This part holds the motor of a large robot joint behind its gear. Datum is the rear face of the gear's fixed ring; distances run backward.

The gear ring is Ø155 mm with a Ø124 mm pilot standing 1.5 mm proud, and 16 holes for M8 screws on Ø140, driven from the motor's side. The shaft's front bearing, 45 x 58 x 7, lies from 7.5 to 14.5 mm and takes thrust backward and forward; a 45 x 55 x 4 lip seal before it keeps the gear's grease out of the motor. The stator is Ø115 mm, its core from 22.5 to 67.5 mm, with Ø111 mm windings 7 mm longer at each end and six 2.9 mm leads leaving side by side at the rear. An end cover, brake and board carrier close the case at 77.5 mm with six M3 screws on Ø120.5. The cover carries the shaft's rear bearing, and a Ø115.04 mm spigot, 2 mm long, centres it in the case's bore.

Everything sits in a Ø160 mm bore. The motor gives 2 kW and must shed its heat outward. 1000 a year.

Bearing, seal, stator and gear must share one axis, and the stator's heat must get out. One piece of 6061-T6, turned from both ends, does both.

The front flange is Ø155 mm and 10 mm thick, with clearance holes for the M8 screws. A Ø124.02 mm recess, 2 mm deep, centres it on the gear's pilot.

Behind it a 12.5 mm floor holds the seal and the bearing, with a 1.5 mm lip between them as a stop for both. The bearing's seat is Ø58.02 mm, which leaves room for retaining compound against thrust the other way.

The stator's bore is Ø115.08 mm for a thin bond line that carries heat, and its rear end centres the end cover. A shoulder at 22.5 mm stops the core, and the Ø113 mm bore below it clears the windings.

The body is Ø126 mm. Its 5.5 mm wall just takes the six M3 threads at the rear end. An 18 mm notch there lets the motor's leads out.

CAD program (CadQuery, mm):

```python
"""Drive case L. z runs backward; the rear face of the gear's fixed ring, the brief's datum, lies at z = 87."""

import cadquery as cq

BOND = 0.08
CLOSE = 0.02  # pilots that centre the gear, and seats of outer bearing rings
LEAD_IN = 0.4
PITCH = {3: 0.5}
CLEARANCE = {8: 9}
HEAD_SINK = 0.2
PILOT = 2
LIP = 1.5
AIR = 1  # between parts that turn past each other
BRAKE_FLANGE_T = 3
ENCODER_H = 4.5
ENCODER_GAP = 0.5
CARRIER_T, CARRIER_WINDOW_ANGLE = 5, 30  # plate; first of three windows
SPLINE_PILOT_D, MOTOR_FLANGE_T = 124, 10

case_rear_d = 126
spline_d = 155
spline_screw_d, spline_screw_count, spline_screw_circle = 8, 16, 140
shaft_seal_d, shaft_seal_width = 55, 4
ball_d, ball_width = 58, 7
stator_d, stator_width = 115, 45
winding = 7
lead_notch = 18
brake_t = 16
brake_screw_d, brake_screw_length, brake_screw_circle = 3, 16, 120.5
carrier_screw_d, carrier_screw_length = 3, 35

gear_end = 87
floor_z = gear_end + PILOT
ball_z = floor_z + shaft_seal_width + LIP
floor_end = ball_z + ball_width
stack_z = floor_end + AIR + winding
stack_end = stack_z + stator_width
shield_z = stack_end + winding + AIR
case_end = shield_z + PILOT
brake_z = shield_z + ball_width + LIP
brake_end = brake_z + brake_t
output_ring_z = brake_end + ENCODER_H + ENCODER_GAP
carrier_z = brake_z + BRAKE_FLANGE_T
carrier_top = output_ring_z + CARRIER_T
ball_seat_d = ball_d + CLOSE


def section(*corners):
    """Half section of a turned piece from its corners (diameter, z), with a lead-in on every outside corner that has room for one."""
    points = [cq.Vector(d / 2, z) for d, z in corners]
    outline = []
    for a, p, b in zip(points[-1:] + points, points, points[1:] + points[:1]):
        come, go = p - a, b - p
        outside = come.normalized().cross(go.normalized()).z > 0.9
        if outside and min(come.Length, go.Length) > 2.2 * LEAD_IN:
            outline += [p - come.normalized() * LEAD_IN, p + go.normalized() * LEAD_IN]
        else:
            outline.append(p)
    return cq.Workplane("XZ").polyline(outline).close()


pilot, back = SPLINE_PILOT_D + CLOSE, gear_end + MOTOR_FLANGE_T
stator = stator_d + BOND
case = section(
    (pilot, floor_z), (pilot, gear_end), (spline_d, gear_end), (spline_d, back), (case_rear_d, back),
    (case_rear_d, case_end), (stator, case_end), (stator, stack_z), (stator_d - 2, stack_z), (stator_d - 2, floor_end),
    (ball_seat_d, floor_end), (ball_seat_d, ball_z), (shaft_seal_d - 2, ball_z), (shaft_seal_d - 2, ball_z - LIP),
    (shaft_seal_d, ball_z - LIP), (shaft_seal_d, floor_z),
).revolve(360, (0, 0), (0, 1))

# spline screws
case = (
    case.faces("<Z").workplane(origin=(0, 0, gear_end))
    .polarArray(spline_screw_circle / 2, 180 / spline_screw_count, 360, spline_screw_count)
    .hole(CLEARANCE[spline_screw_d], MOTOR_FLANGE_T)
)

# brake and carrier screws
# The brake's own screws lie in the windows of the board carrier.
grip = case_end - min(carrier_z - brake_screw_length, carrier_top - carrier_screw_d - HEAD_SINK - carrier_screw_length)
pitch = PITCH[brake_screw_d]
thread_depth = grip + 2 * pitch
case = (
    case.faces(">Z").workplane(origin=(0, 0, case_end))
    .polarArray(brake_screw_circle / 2, CARRIER_WINDOW_ANGLE, 360, 6)
    .cboreHole(brake_screw_d - pitch, brake_screw_d, thread_depth, thread_depth + 2 * pitch)
)

# the motor leads leave through this notch
notch = (
    cq.Workplane("XY", origin=(-stator_d / 2, 0, stack_end))
    .box(30, lead_notch, case_end - stack_end, centered=(True, True, False))
)

result = case.cut(notch)
```
